A vacuum valve's poppet seals with a rubber ring, 23.6 mm inside with a 2.65 mm cord. The poppet forms only the outer lip of the ring's groove. This small piece is the inner lip, and keeps the ring in when the poppet lifts off a sticky seat.

Take the poppet's face as datum. Its centre is recessed 2.1 mm, with a 6 mm hole on the axis that ends 8 mm below the face. The outer lip leans at 66° and is 28.7 mm across at its narrowest. The mouth left between the lips should be about 2.5 mm.

A flat seat comes down to the face and must touch the poppet, never this piece. Everything here is in 1e-8 mbar, so no pocket of air may stay trapped. Bakes reach 120 °C. There is no access from behind. Quantity: 2,000 a year.

With no access from behind and no thread wanted in the vacuum, the retainer is pressed in by a peg. It is turned from 316L.

The peg is 6.04 mm across for the 6 mm hole and grips along 4.7 mm. It stops 0.9 mm short of the hole's end, so a 10 mm shoulder sets the height. That shoulder puts the top 2 mm above the recess floor, 0.1 mm below the poppet's face, and the seat cannot touch it.

The plate is 1.5 mm thick and about 23.8 mm across at its rounded lip, which leaves a mouth of 2.5 mm for the 2.65 mm cord. Its edge leans back at 66° to mirror the outer lip.

Two 2 mm holes let trapped air out. One runs down through the peg to the bottom of its hole. The other, 8 mm off the axis, opens the gap under the plate and with it the groove's inner corner.

The model, in CadQuery:

```python
"""Ring retainer. Its top is z = 0, 0.1 mm below the poppet's face; the peg points to -z."""

from math import cos, radians, sin, tan
import cadquery as cq

EDGE = 0.3
SEAT_RING, DOVETAIL_MOUTH, DOVETAIL_ANGLE, DOVETAIL_LIP_R = (23.6, 2.65), 2.2, 66, 0.25
RETAINER_T = 1.5
RETAINER_H = 2
RETAINER_L = 7
PEG_D = 6
PEG_TIGHT = 0.04
PEG_SHOULDER = 10
RETAINER_VENT = 2
BLEED_AT = 8
DOVETAIL_D = sum(SEAT_RING)

slope = radians(DOVETAIL_ANGLE)
lip = (DOVETAIL_D - DOVETAIL_MOUTH) / 2  # radius of the sharp lip, before rounding
lip_cut = DOVETAIL_LIP_R / tan(slope / 2)  # from the sharp lip to the ends of its rounding
peg_r = (PEG_D + PEG_TIGHT) / 2

# The dovetail's inner lip is a piece of its own, so that the groove's floor is turned in one pass
retainer = (
    cq.Workplane("XZ")
    .moveTo(0, 0)
    .lineTo(lip - lip_cut, 0)
    .threePointArc(
        (lip - lip_cut + DOVETAIL_LIP_R * cos(slope / 2), DOVETAIL_LIP_R * (sin(slope / 2) - 1)),
        (lip - lip_cut * cos(slope), -lip_cut * sin(slope)),
    )
    .lineTo(lip - RETAINER_T / tan(slope), -RETAINER_T)
    .lineTo(PEG_SHOULDER / 2, -RETAINER_T)
    .lineTo(PEG_SHOULDER / 2, -RETAINER_H)
    .lineTo(peg_r, -RETAINER_H)
    .lineTo(peg_r, -RETAINER_L + EDGE)
    .lineTo(peg_r - EDGE, -RETAINER_L)
    .lineTo(0, -RETAINER_L)
    .close()
    .revolve(360, (0, 0, 0), (0, 1, 0))
)

# vent the peg's hole and the groove's inner corner
retainer = (
    retainer.copyWorkplane(cq.Workplane("XY"))
    .pushPoints([(0, 0), (BLEED_AT, 0)])
    .hole(RETAINER_VENT)
)

result = retainer
```
